At one end of a printer's lifting beam, this front plate presses two linear bushings (15 mm diameter, 24 mm long, one on the other) against a grooved plate behind them. From the vertical guide rod's axis at the beam's mid-height, its rear face is 5 mm ahead. Four M3 clamping screws pass at 23 mm inboard, ±17 mm high, and at 18 mm outboard, ±22.5 mm high, with spacers behind the plate. Level top and bottom plates, 6 mm thick and centred at ±29.5 mm, bring tongues 15 mm long at 15.5 mm inboard and 7 mm long at 15.5 mm outboard. The bushings must be pinched lightly and carried up and down with the beam, with up to 150 N if it jams. The print head comes to 28 mm inboard. One per machine makes 100 a year.

A slot in a flat plate can hold a round bushing without any bored housing, so this is 6 mm MDF, routed in one set-up.

The slot is 11 mm wide. A 15 mm bushing resting on its edges has its axis √(15² - 11²) / 2 = 5.1 mm from the face. The plate sits at 5.0 mm, so each bushing is pinched by 0.1 mm. The slot is 48.15 mm long for 48 mm of bushings, and its ends carry them up and down.

The slots for the top and bottom plates lie to either side of the bushing slot, not over its ends, so the board there stays whole. The plate is 76 mm high, which leaves 5 mm of board beyond those slots. It is 50 mm wide and stops 27 mm inboard, just clear of the head. All slot corners are relieved for the 2 mm cutter.

CAD program (CadQuery, mm):

```python
"""Motor end front. The guide rod's axis is at x = -185, and the beam's mid-height at y = 0; +x is inboard, +y is up, and z = 0 is the rear face."""

import cadquery as cq

SIDES = (-1, 1)
T = 6
PLAY = 0.15
RELIEF_R, RELIEF_IN = 1.1, 0.7  # corner reliefs for the 2 mm router bit
M3_HOLE = 3.4
ROD_D = 8
BUSH_L = 24
Z_ROD_X = 185
X_ROD_AT = 22.5
END_H, END_OUT, END_IN = 76, 208, 158
END_DECK_AT = X_ROD_AT + ROD_D / 2 + T / 2
END_SLOT = 11
END_TENONS = ((169.5, 15), (200.5, 7))
END_SCREWS = ((162, 17), (203, X_ROD_AT))


def mortise(length, x, y, width=T):
    """A slot that takes a tenon, with relieved corners."""
    return (
        cq.Workplane("XY")
        .rect(length + PLAY, width + PLAY)
        .extrude(T)
        .rarray(length + PLAY - 2 * RELIEF_IN, width + PLAY - 2 * RELIEF_IN, 2, 2)
        .circle(RELIEF_R)
        .extrude(T)
        .translate((x, y, 0))
    )


side = -1

# An upright plate of an X end, with the holes of the screws that clamp it.
plate = (
    cq.Workplane("XY")
    .center(side * (END_IN + END_OUT) / 2, 0)
    .rect(END_OUT - END_IN, END_H)
    .extrude(T)
)
screw_holes = (
    cq.Workplane("XY")
    .pushPoints([(side * x, s * z) for x, z in END_SCREWS for s in SIDES])
    .circle(M3_HOLE / 2)
    .extrude(T)
)
plate = plate.cut(screw_holes)

for x, length in END_TENONS:
    for s in SIDES:
        plate = plate.cut(mortise(length, side * x, s * END_DECK_AT))

plate = plate.cut(mortise(END_SLOT - PLAY, side * Z_ROD_X, 0, width=2 * BUSH_L))

result = plate
```
